The stem turns the disc of a DN100 butterfly valve and carries the disc's thrust into the body. Heights are from the pipe axis.

It goes in from the top, through bushes of 16 mm bore at +144.5 to +159.5 and +57 to +72 mm, and one of 14 mm bore at -71 to -56 mm. The body's hole ends at -74 mm. The disc's hub reaches from +45 to -45 mm. Its hole is 16 mm round down to -10 mm, then a 14.2 mm square with corners rounded to 16 mm. Between hub and bushes the stem passes a rubber seat, which it must not cut.

A 12.5 x 2 mm O-ring seals in the top bush. A fixed plate, 2 mm thick with a 13.4 mm slot, lies at +160.5 mm and must keep the stem from being blown out. The drive takes an ISO 5211 square of 11 mm, from +168.5 to +184.5 mm.

Design for 73 Nm and 11.6 kN of thrust on the disc, in water or light oil at 0 to 80 °C. We build 3,000 valves a year.

Strength in two places decides the material. The top square is 10.9 mm across, and 73 Nm gives 73,000 / (0.208 × 10.9³) = 271 MPa in shear. At the foot, half the thrust, 5.8 kN, acts 18.5 mm from the hub's end: 107 Nm on a 13.9 mm journal, or about 405 MPa in bending. 316 would yield. 17-4PH stainless, aged to H1025, yields near 1,000 MPa and stands water.

The stem is turned from bar, its squares are milled, and the journals are ground after ageing.

It enters from above, so it gets thinner downward: 15.9 mm round, a 14.1 mm square in the disc, then the 13.9 mm foot. A cone 2 mm long joins the two diameters.

The flats run out in 4 mm radii. A sharp end would be a notch under torque, and its edge could cut the seat on the way in.

One groove holds the O-ring inside the top bush. Another, 2.5 mm wide and 13 mm across its root, turns freely around the fixed plate.

CAD program (build123d, mm):

```python
"""Stem."""

from build123d import *

CUT = Mode.SUBTRACT
PLAY = 0.05
BUSH_PLAY = 0.09
SQUARE_PLAY = 0.1
FLANGE_TOP = 168.5
RECESS = 3
RETAINER_T = 2
HUB_END = 45
STEM_D, FOOT_D, STEM_END, RUN_OUT = 16, 14, -73, 4
DRIVE_AF, DRIVE_TOP, GROOVE_D, STEM_SEAL = 14.2, -10, 13, 150
SQUARE_D, SQUARE_AF, SQUARE_H = 14, 11, 16  # ISO 5211 square 11
RETAINER_Z = FLANGE_TOP - RECESS - 5  # underside of the fixed plate


def outline(points, mode=Mode.ADD):
    """A polygon in the open sketch; a third number rounds that corner."""
    with BuildSketch() as shape:
        Polygon(*[p[:2] for p in points], align=None)
        for x, y, r in (p for p in points if len(p) == 3):
            fillet(shape.vertices().sort_by_distance((x, y, 0))[0], r)
    add(shape.sketch, mode=mode)


def turned(points, plane=Plane.XZ, mode=Mode.ADD, arc=360):
    """Revolves (radius, height) points about the plane's y axis."""
    with BuildSketch(plane) as section:
        outline(points)
    revolve(section.sketch, Axis(plane.origin, plane.y_dir), arc, mode=mode)


def grooved(grooves, plane=Plane.XZ):
    for start, width, root in grooves:
        turned([(root, start), (root + 3, start), (root + 3, start + width), (root, start + width)], plane, CUT)


def stem_profile():
    r, foot, top = (STEM_D - BUSH_PLAY) / 2, (FOOT_D - BUSH_PLAY) / 2, FLANGE_TOP + SQUARE_H
    return [(foot - 1, STEM_END), (foot, STEM_END + 2), (foot, 1 - HUB_END), (r, 3 - HUB_END), (r, FLANGE_TOP - 1),
            (SQUARE_D / 2 - PLAY, FLANGE_TOP), (SQUARE_D / 2 - PLAY, top - 1), (SQUARE_D / 2 - 1, top)]


STEM_GROOVES = [(STEM_SEAL, 2.65, 6.35), (RETAINER_Z - 0.25, RETAINER_T + 0.5, GROOVE_D / 2)]
STEM_FLATS = [(DRIVE_AF - SQUARE_PLAY, -HUB_END, DRIVE_TOP + 1), (SQUARE_AF - SQUARE_PLAY, FLANGE_TOP, FLANGE_TOP + SQUARE_H)]  # across, from, to

with BuildPart() as stem:
    turned([(0, STEM_END), *stem_profile(), (0, FLANGE_TOP + SQUARE_H)])
    grooved(STEM_GROOVES)
    for af, start, end in STEM_FLATS:  # they run out in a radius, which spares the seat and leaves no notch
        with BuildSketch(Plane.XZ, Plane.YZ):
            with Locations(*[(side * (af + STEM_D) / 2, (start + end) / 2) for side in (1, -1)]):
                RectangleRounded(STEM_D, end - start + 2 * RUN_OUT, RUN_OUT)
        extrude(amount=STEM_D, both=True, mode=CUT)

result = stem.part
```
